The upper face of a drone's hub, which joins eight arms spaced every 45°. Datum: hub centre; "bay" means the line midway between arms.

- Each arm's root block, 92 mm wide, takes six M6 bolts at radii 250, 325 and 400 mm, 38 mm either side of the arm line.
- Load in the plate's plane: 17 kN an arm.
- Bay posts: M5 screws 409 mm out, 80 mm either side. Side panels lie against the posts' inner faces, 402 mm out; their tabs, 20 × 1.5 mm, stand 45 mm either side.
- A cover, sixteen-sided and 842 mm across flats, seals on the rim.
- Terminals below, out to 163 mm, are served from above, under a lid screwed down at 180 mm in each bay.
- Electronics: M4 at 281 and 369 mm on alternate arm lines, and at 225 mm, 36 mm either side, in two opposite bays. Each arm line has a 25 mm grommet at 190 mm.
- Light; 30 a year.

The plate is a flat sheet full of holes, so it is laser-cut from 4 mm 7075, then tapped and anodised. Six bolts share an arm's 17 kN: 2.8 kN each on 6 × 4 mm is about 118 MPa in bearing.

The outline follows the cover's sixteen sides. The middle opening is an octagon 328 mm across flats, which clears the terminals. Its corners are rounded to 60 mm; sharp ones would leave half a millimetre of metal beside the lid's screws, and the rounding leaves over 5 mm.

Each bay has a lightening window. Its sides run 56 to 59 mm from the neighbouring arm lines, so a full strip over 110 mm wide remains above every root block. Lid and electronics screw straight into M4 threads in the plate, so no nuts are needed underneath.

The part in build123d (millimetres):

```python
"""Top plate."""

from build123d import *

ARM_COUNT = 8
ARM_STEP = 360 / ARM_COUNT
CLEAR = {3: 3.4, 4: 4.5, 5: 5.5, 6: 6.6, 8: 9, 10: 10.5}  # clearance holes
HUB_APOTHEM = 421  # sixteen-sided plates
PLATE_T = 4
BLOCK_RS, BLOCK_BOLT_Y = (250, 325, 400), 38  # six bolts pass an arm's moment from its root block into this plate and the hub's lower one
POST_X0 = 402
POST_Y = 80
POST_SCREW_X = 409
PANEL_T = 1.5
PANEL_TAB_W = 20
PANEL_TAB_Y = 45
WINDOW = ((255, 42), (345, 82))  # half outline of a lightening window in the top plate
HATCH_OPENING = 164
HATCH_SCREW_R = 180
SIGNAL_PORT_R, SIGNAL_PORT_D = 190, 25  # signal leads through the top plate
UNIT_R = 325
UNIT_HOLES = 88
CONVERTER_ARMS, RADIO_ARM, STOP_RADIO_ARM = (1, 5), 3, 7
GNSS_BAYS = (1, 5)
GNSS_R = 225
GNSS_HOLES = 72
SIDES = (1, -1)
CUT = Mode.SUBTRACT


def spot(place, *point):
    """A point of a frame, in the frame's parent."""
    return (place * Pos(*point)).position


def in_plan(turns, points):
    """Points of an arm or bay, in the plan of the hub."""
    return [tuple(spot(turn, x, y, 0))[:2] for turn in turns for x, y in points]


ARM_TURNS = [Rot(0, 0, k * ARM_STEP) for k in range(ARM_COUNT)]
BAY_TURNS = [Rot(0, 0, (k + 0.5) * ARM_STEP) for k in range(ARM_COUNT)]


def hub_outline(apothem):
    return RegularPolygon(apothem, 2 * ARM_COUNT, major_radius=False, rotation=ARM_STEP / 4, mode=Mode.PRIVATE)


def hub_plate_sketch():
    """What this plate shares with the hub's lower one: outline, root bolts, post screws and the side panels' slots."""
    with BuildSketch() as plan:
        add(hub_outline(HUB_APOTHEM))
        with Locations(*in_plan(ARM_TURNS, [(r, s * BLOCK_BOLT_Y) for r in BLOCK_RS for s in SIDES])):
            Circle(CLEAR[6] / 2, mode=CUT)
        with Locations(*in_plan(BAY_TURNS, [(POST_SCREW_X, s * POST_Y) for s in SIDES])):
            Circle(CLEAR[5] / 2, mode=CUT)
        with Locations(*BAY_TURNS), Locations(*[(POST_X0 - PANEL_T - 0.3, s * PANEL_TAB_Y) for s in SIDES]):
            Rectangle(PLATE_T, PANEL_TAB_W + 0.6, align=(Align.MIN, Align.CENTER), mode=CUT)  # the panel lies between this edge and the posts
    return plan.sketch


HATCH_SCREWS = in_plan(BAY_TURNS, [(HATCH_SCREW_R, 0)])
UNIT_SCREWS = in_plan([ARM_TURNS[k] for k in (*CONVERTER_ARMS, RADIO_ARM, STOP_RADIO_ARM)], [(UNIT_R + s * UNIT_HOLES / 2, 0) for s in SIDES])
UNIT_SCREWS += in_plan([BAY_TURNS[k] for k in GNSS_BAYS], [(GNSS_R, s * GNSS_HOLES / 2) for s in SIDES])


def octagon(apothem, corner):
    """Its flats face the arms."""
    with BuildSketch() as plan:
        RegularPolygon(apothem, ARM_COUNT, major_radius=False, rotation=ARM_STEP / 2)
        fillet(plan.vertices(), corner)
    return plan.sketch


with BuildSketch() as window:
    Polygon(*[(x, -y) for x, y in WINDOW], *WINDOW[::-1], align=None)
    fillet(window.vertices(), 18)
with BuildPart() as plate:
    with BuildSketch():
        add(hub_plate_sketch())
        with Locations(*BAY_TURNS):
            add(window.sketch, mode=CUT)
        with PolarLocations(SIGNAL_PORT_R, ARM_COUNT):
            Circle(SIGNAL_PORT_D / 2, mode=CUT)
        add(octagon(HATCH_OPENING, 60), mode=CUT)
        with Locations(*UNIT_SCREWS, *HATCH_SCREWS):
            Circle(4 / 2, mode=CUT)  # M4
    extrude(amount=PLATE_T)

result = plate.part
```
